- Hangs an optical sensor from a ball joint, so that it can be aimed at a part below.
- Datum: the joint's M6 stud, pointing down, and the face it clamps against.
- An M6 lock nut, 10 across flats, holds the stud from below.
- Sensor: 50 x 25 x 80, 0.13 kg, looking down. Two M4 threads, 8 deep and 50 apart, are in its back. Its middle is 50 below the datum face and 12 to one side of the stud.
- Screws for it: M4 x 10.
- A knock of 50 N at the sensor's lower end must not bend it for good.
- Indoors, up to 40 °C.
- 240 a year.

This is an angle with a short leg for the stud and a long one for the sensor. I cut it by laser from 3 mm stainless 304 and bend it once; it then needs no coating.

The short leg has a 6.6 mm hole, 15 mm from the outer face of the long leg. The inside of the bend ends 9 mm from the stud, and the lock nut's corners reach under 6, so the nut sits flat.

The long leg hangs 88 mm down and backs the sensor almost to its end. Two 4.5 mm holes, at 25 and 75 down and 12 to the side, meet the sensor's threads. Through 3 mm of sheet the M4 x 10 screws enter 7 of the 8 mm.

The bracket is 44 mm wide. A 50 N knock at the lower end gives about 50 x 88 / ((44 − 6.6) x 3² / 6) = 78 MPa at the stud's hole, well within the steel. A 2 mm sheet would also survive, but it would spring over three times as far and disturb the aim.

The model, in OpenSCAD:

```openscad
// Sensor bracket. Its short leg lies under the ball joint; x points from the sensor toward the stud.

$fn = 96;

CLEAR_4 = 4.5;
CLEAR_6 = 6.6;
EYE_DROP = 50;
EYE_SCREWS = 50;
EYE_BRACKET_T = 3;
EYE_OFFSET = 15;
EYE_AHEAD = 12;
WIDTH = 44;
SHORT_END = 12;
LONG_END = -EYE_DROP - 38;
eps = 0.1;

function arc(c, r, from, to, n = $fn / 4) =
    [for (i = [0:n]) let (a = from + (to - from) * i / n) c + r * [cos(a), sin(a)]];

// Section of the bent strip, x across and z up, with the inside radius r.
module bent_section(t, r) {
    bend = [-EYE_OFFSET + r + t, -r - t];
    polygon(concat(
        [[SHORT_END, 0]],
        arc(bend, r + t, 90, 180),
        [[-EYE_OFFSET, LONG_END], [-EYE_OFFSET + t, LONG_END]],
        arc(bend, r, 180, 90),
        [[SHORT_END, -t]]
    ));
}

EYE_HOLES = [for (s = [-1, 1]) [EYE_AHEAD, s * EYE_SCREWS / 2]];

module bracket() {
    difference() {
        rotate([90, 0, 0])
            linear_extrude(height = WIDTH, center = true)
                bent_section(EYE_BRACKET_T, EYE_BRACKET_T);

        translate([0, 0, -EYE_BRACKET_T - eps])
            cylinder(d = CLEAR_6, h = EYE_BRACKET_T + 2 * eps);

        for (p = EYE_HOLES)
            translate([-EYE_OFFSET - eps, -p[0], p[1] - EYE_DROP])
                rotate([0, 90, 0])
                    cylinder(d = CLEAR_4, h = EYE_BRACKET_T + 2 * eps);
    }
}

bracket();
```
